This lever turns the push of a cam into the pull of a heavy spring, inside a body-weight support for walking patients. It swings 12° on a 25 mm axle in a needle cup of 32 by 12 mm. Sizes count from the axle's centre. A track roller, 15 mm bore and 19 mm wide, hangs under the lever 155 mm out, on a stud whose head is 20 mm wide and 3 mm high. The spring's crank lies above, 66° anticlockwise from the roller seen from above, and passes its load through 12 mm dowels at 46 and 96 mm and two M8 screws at 59 and 74 mm. The spring pulls with up to 9.6 kN at 96 mm. A fixed plate lies above and the cam's face 16 mm below that plate; a washer and play take the upper 2.5 mm. One is needed per machine, 60 a year.

Between the fixed plate and the cam only 13.5 mm is left, so the lever is 12 mm thick and clears the cam by 1.5 mm. The roller hangs below it and tries to twist it. In so thin a plate C45 steel is chosen, which gives way about a third as much as aluminium.

At full swing the cam pushes the roller at 44° to the lever's length, so the push has an arm of only 155 × sin 44° = 108 mm, and the roller carries 9.6 × 96 / 108 = 8.5 kN. Even if the outer dowel took the whole spring pull alone, its hole would see 9,600 / (12 × 12) = 67 MPa.

The outline is a triangle round axle, roller and crank pin, milled from plate, with an opening in the middle to save weight. The hub keeps 7 mm of wall round the needle cup. The stud's head is sunk 3 mm, flush with the top, so it passes under the plate. The M8 holes are tapped through the lever, because a nut below would foul the cam.

The model, in build123d:

```python
"""Follower lever. x lies along the crank."""

import math
from build123d import *

CAM_X = 640
CAM_Y = -20
CAM_BASE_R = 98
CAM_START = 70
CAM_TIP = -82
CAM_RISE = 0.0036
TRACK_FROM_ANGLE = 14
LEVER_X = 690
LEVER_Y = -178
LEVER_L = 155
LEVER_T = 12
FOLLOWER_BORE = 15
FOLLOWER_D = 35
FOLLOWER_HEAD = (20, 3)
NEEDLE_OD = 32
CRANK_ANGLE = 122
CRANK_L = 96
BLOCK_DOWEL_R = 46
BLOCK_SCREW_R = (59, 74)
BLOCK_DOWEL = (12, 50)
PITCH = {3: 0.5, 4: 0.7, 5: 0.8, 6: 1, 8: 1.25, 10: 1.5, 12: 1.75, 16: 2, 20: 1}  # M20 is the fine thread of bearing nuts
SEAT_FIT = 0.02
DOWEL_FIT = 0.02  # a dowel is this much tight in one piece and this much free in the other
X = (1, 0, 0)
Y = (0, 1, 0)
Z = (0, 0, 1)


def polar(r, angle, about=(0, 0)):
    return about[0] + r * math.cos(math.radians(angle)), about[1] + r * math.sin(math.radians(angle))


def facing(point, out, x=None):
    """A place at point whose z looks along out."""
    return Location(Plane(origin=point, x_dir=x or (Y if abs(out[0]) > 0.9 else X), z_dir=out))


def on_face(out, level, points):
    """Places on the face that looks along the axis out and lies at level; points give the other two coordinates."""
    k = [abs(v) for v in out].index(1)
    return [facing((*p[:k], level, *p[k:]), out) for p in points]


def outline(corners, plane=Plane.XY, bevel=False):
    """A face through corners (u, v); a third number rounds the corner, or chamfers it."""
    points, runs = [Vector(*c[:2]) for c in corners], []
    for k, corner in enumerate(corners):
        p = points[k]
        back, ahead = (points[k - 1] - p).normalized(), (points[(k + 1) % len(points)] - p).normalized()
        size, half = corner[2] if len(corner) > 2 else 0, math.radians(back.get_angle(ahead)) / 2
        leg = size if bevel or not size else size / math.tan(half)
        crown = p + (back + ahead).normalized() * (size / math.sin(half) - size) if size and not bevel else None
        runs.append((p + back * leg, crown, p + ahead * leg))
    edges = []
    for k, (start, crown, end) in enumerate(runs):
        if (start - runs[k - 1][2]).length > 1e-6:
            edges.append(Edge.make_line(runs[k - 1][2], start))
        if (end - start).length > 1e-6:
            edges.append(Edge.make_line(start, end) if crown is None else Edge.make_three_point_arc(start, crown, end))
    return upright(Face(Wire(edges)), plane)


def upright(face, plane):
    return (face if face.normal_at().Z > 0 else -face).moved(plane.location)


def section(*corners):
    """Half the section (r, z) of a round piece; a third number chamfers the corner."""
    return outline(corners, Plane.XZ, bevel=True)


def hull(circles, plane=Plane.XY):
    """The face that a band round the circles (u, v, r), listed anticlockwise, encloses."""
    ways = [math.degrees(math.atan2(b[1] - a[1], b[0] - a[0]) - math.acos((a[2] - b[2]) / math.dist(a[:2], b[:2]))) for a, b in zip(circles, circles[1:] + circles[:1])]
    edges = []
    for k, c in enumerate(circles):
        start, sweep_, following = ways[k - 1], (ways[k] - ways[k - 1]) % 360, circles[(k + 1) % len(circles)]
        edges.append(Edge.make_three_point_arc(*[polar(c[2], start + f * sweep_, c) for f in (0, 0.5, 1)]))
        edges.append(Edge.make_line(polar(c[2], ways[k], c), polar(following[2], ways[k], following)))
    return upright(Face(Wire(edges)), plane)


def bore(places, *steps, lead=0, point=False):
    """Holes that go down from places in steps (diameter, depth), with a lead-in chamfer, and a drill's point if blind."""
    rim, depth = [(0, 0)] + [(steps[0][0] / 2 + lead, 0)] * bool(lead), lead
    for d, down in steps:
        rim += [(d / 2, -depth), (d / 2, -down)]
        depth = down
    rim.append((0, -depth - point * steps[-1][0] / 2 * math.tan(math.radians(20))))
    with Locations(*places):
        add(Solid.revolve(section(*rim), 360, Axis.Z), mode=Mode.SUBTRACT)


def tapped(places, m, depth, through=False):
    if through:
        return bore(places, (m, depth))
    bore(places, (m, depth), (round(m - PITCH[m] + 0.01, 1), depth + 3 * PITCH[m]), point=True)


def free(dowel):
    return round(dowel[0] + DOWEL_FIT, 2)


def cam_radius(angle):
    return CAM_BASE_R + CAM_RISE * (CAM_START - angle) ** 2


def lever_angle(swing):
    """Where the lever points when its roller lies on the cam, which has swung so far."""
    face = [polar(cam_radius(a / 20), a / 20 + swing, (CAM_X, CAM_Y)) for a in range(20 * CAM_TIP, 20 * TRACK_FROM_ANGLE)]
    clear, blocked = 35, 66
    for _ in range(22):
        angle = (clear + blocked) / 2
        roller = polar(LEVER_L, angle, (LEVER_X, LEVER_Y))
        clear, blocked = (angle, blocked) if min(math.dist(roller, p) for p in face) > FOLLOWER_D / 2 else (clear, angle)
    return clear


LEVER_ANGLE = lever_angle(0)

dowel, pin, *screws = [(r, 0) for r in (BLOCK_DOWEL_R, CRANK_L, *BLOCK_SCREW_R)]
follower = polar(LEVER_L, LEVER_ANGLE - CRANK_ANGLE)
with BuildPart() as lever:
    extrude(hull([(0, 0, 23), (*follower, 17), (*pin, 14)]), -LEVER_T)
    extrude(hull([(*polar(50, -38), 9), (*polar(92, -51), 9), (*polar(70, -27), 9)]), -LEVER_T, mode=Mode.SUBTRACT)
    bore([Location()], (NEEDLE_OD - SEAT_FIT, LEVER_T), lead=0.5)
    bore(on_face(Z, 0, [dowel, pin]), (free(BLOCK_DOWEL), LEVER_T), lead=0.5)
    bore(on_face(Z, 0, [follower]), (FOLLOWER_HEAD[0] + 0.5, FOLLOWER_HEAD[1]), (FOLLOWER_BORE, LEVER_T))
    tapped(on_face(Z, 0, screws), 8, LEVER_T, through=True)

result = lever.part
```
